Upright fin for the left wing tip of a tailless drone; it steadies the aircraft in yaw, since there is no rudder.

- The wing ends in a seam face whose outward normal points 55° above the horizontal. Section there: chord 166 mm, about 17 mm thick. The tip curves upward with a 36 mm radius.
- A 3 mm nut plate of the same outline lies between seam and fin.
- On the plate's fin side stand two nut flanges, 10 mm across and 1 mm high, 44 and 86 mm behind the leading edge and 1 mm above the chord line. Screw ends reach 1.5 mm past the plate.
- Side load in a hard skid: 5 N.
- Height above the wing's chord plane: at most 250 mm, for the transport case.
- It gets knocked in handling and on landing.
- 1,000 left-hand fins a year, and 1,000 right-hand.

Knocks and low weight at the very tip point to solid bead foam, moulded with steam. It needs no spar for 5 N.

The fin carries on the wing's bend until it stands 2° past upright, leaning inward, and ends flat 205 mm above the chord plane. Sweeping it back puts its area further behind the balance point, where it steadies more: the leading edge moves about 130 mm aft on the way up. The chord shrinks from 166 to 118 mm and the thickness from about 17 to 8 mm, so most of the foam lies near the root, where the bending is.

The root is cut 3 mm beyond the seam to make room for the nut plate, and the whole face is left for glue. Two holes, 10.5 mm across and 2 mm deep before the drill's point, clear the nut flanges and the screw ends.

CAD program (FreeCAD, mm):

```python
"""Left winglet, drawn where it sits on the aircraft: x runs from the aircraft's middle along the left wing, y aft from its nose, z up from the wing's chord plane.

The leading edge at the seam lies at about y = 746."""

import math
import FreeCAD as App
import Part
from FreeCAD import Vector

WING_ROWS = [  # x, leading edge, trailing edge, crown, belly
    (200, 269, 727, 34, 20), (300, 323, 731, 31, 18), (400, 378, 744, 28, 16), (510, 437, 765, 25, 14), (1016, 712, 900, 14, 8)]
TIP_ROWS = [  # the same, along the upturned tip and the winglet
    (0, 712, 900, 14, 8), (18, 725, 905, 13, 8), (35, 747, 913, 10, 8), (57, 769, 925, 8, 7), (140, 824, 961, 6, 6), (226, 880, 998, 4, 4)]
BEND_X, BEND_R, SEAM_ANGLE, WINGLET_ANGLE, WINGLET_TOP = WING_ROWS[-1][0], 36, 55, 92, 205
SEAM = BEND_R * math.radians(SEAM_ANGLE)
WASHOUT, EDGE = 2, 1.5  # degrees at the tip; half of the trailing edge
WING_TOP, WING_BOTTOM = (2.2, 2.95, 2.95, 0.95), (3.3, 2.1, 2.1, 3.1)  # reflexed section
PLY = 3
TIP_SCREWS, TIP_RISE = (790, 832), 1  # along the seam, and above its chord
TIP_NUT_FLANGE = 10
NUT_HOLE = (TIP_NUT_FLANGE + 0.5, 2)


def between(rows, x):
    """The row at x, on smooth curves through the rows that never overshoot them."""
    rates = [[(v - u) / (b[0] - a[0]) for u, v in zip(a, b)] for a, b in zip(rows, rows[1:])]
    slopes = [rates[0], *([2 * p * q / (p + q) if p * q > 0 else 0 for p, q in zip(a, b)] for a, b in zip(rates, rates[1:])), rates[-1]]
    k = max(0, min(sum(r[0] <= x for r in rows) - 1, len(rows) - 2))
    h = rows[k + 1][0] - rows[k][0]
    t = (x - rows[k][0]) / h
    return [(1 + 2 * t) * (1 - t) ** 2 * a + t * (1 - t) ** 2 * h * p + t * t * (3 - 2 * t) * b + t * t * (t - 1) * h * q
            for a, b, p, q in zip(rows[k], rows[k + 1], slopes[k], slopes[k + 1])]


def ordinate(u, shape):
    """Height of a section at the fraction u of its chord; 1 at the crest."""
    a, b, c, d = shape
    return math.sqrt(u) * (1 - u) * (a * (1 - u) ** 3 + 3 * b * u * (1 - u) ** 2 + 3 * c * u * u * (1 - u) + d * u ** 3)


def profile(lead, trail, crown, belly, edge=EDGE, twist=0.0):
    """Points of an aerofoil: from the trailing edge along the belly, round the nose and back over the crown."""
    points = []
    for k in range(-12, 13):
        u = 1 - math.cos(k * math.pi / 24)
        side, high, wing = (1, crown, WING_TOP) if k > 0 else (-1, belly, WING_BOTTOM)
        z = side * ((high - 0.4 * edge) * ordinate(u, wing) + edge * u)
        points.append((lead + u * (trail - lead), z + (u - 0.4) * (trail - lead) * math.tan(math.radians(twist))))
    return points


def spline(points):
    curve = Part.BSplineCurve()
    curve.interpolate(Points=points, Parameters=[float(k) for k in range(len(points))])
    return curve.toShape()


def lofted(sections):
    """A smooth solid through (plane, profile) sections; the trailing edge is slightly crowned, for draft."""
    wires = []
    for plane, flat in sections:
        points = [plane.multVec(Vector(x, y, 0)) for x, y in flat]
        aft = plane.Rotation.multVec(Vector(1, 0, 0))
        heel = (points[0] + points[-1]) * 0.5 + aft * (0.1 + (points[0] - points[-1]).Length / 24)
        wires.append(Part.Wire([spline(points), spline([points[-1], heel, points[0]])]))
    return Part.makeLoft(wires, True, False, False, 8)


def station(x, z=0, lean=0):
    a = math.radians(lean)
    axes = Vector(0, 1, 0), Vector(-math.sin(a), 0, math.cos(a)), Vector(math.cos(a), 0, math.sin(a))
    return App.Placement(Vector(x, 0, z), App.Rotation(*axes))


def tip_section(s):
    angle = min(math.degrees(s / BEND_R), WINGLET_ANGLE)
    a, straight = math.radians(angle), s - BEND_R * math.radians(angle)
    plane = station(BEND_X + BEND_R * math.sin(a) + straight * math.cos(a), BEND_R * (1 - math.cos(a)) + straight * math.sin(a), angle)
    return plane, profile(*between(TIP_ROWS, s)[1:], twist=WASHOUT * (1 - angle / WINGLET_ANGLE))


WINGLET_SECTIONS = [tip_section(s) for s in (33, 40, 48, 57, 68, 81, 96, 113, 131, 150, 169, 188, 207, TIP_ROWS[-1][0])]
SEAM_PLANE = tip_section(SEAM)[0]


def block(x0, x1, y0, y1, z0, z1):
    return Part.makeBox(x1 - x0, y1 - y0, z1 - z0, Vector(x0, y0, z0))


def drilled(d, depth):
    """A drilled hole with its point, along z from 0."""
    shank = Part.makeCylinder(d / 2, depth + 1, Vector(0, 0, -1))
    point = Part.makeCone(d / 2, 0, d / 2 * math.tan(math.radians(31)), Vector(0, 0, depth))
    return shank.fuse(point)


def winglet_moulding():
    moulding = lofted(WINGLET_SECTIONS)
    moulding = moulding.cut(block(950, 1150, 700, 1100, WINGLET_TOP, WINGLET_TOP + 50))
    return moulding.cut(block(700, 960, -30, 24, -20, PLY).transformed(SEAM_PLANE.toMatrix()))


def make_left_winglet():
    winglet = winglet_moulding()
    for y in TIP_SCREWS:
        place = SEAM_PLANE * App.Placement(Vector(y, TIP_RISE, PLY), App.Rotation())
        winglet = winglet.cut(drilled(*NUT_HOLE).transformed(place.toMatrix()))
    return winglet


result = make_left_winglet()
Part.show(result)
```
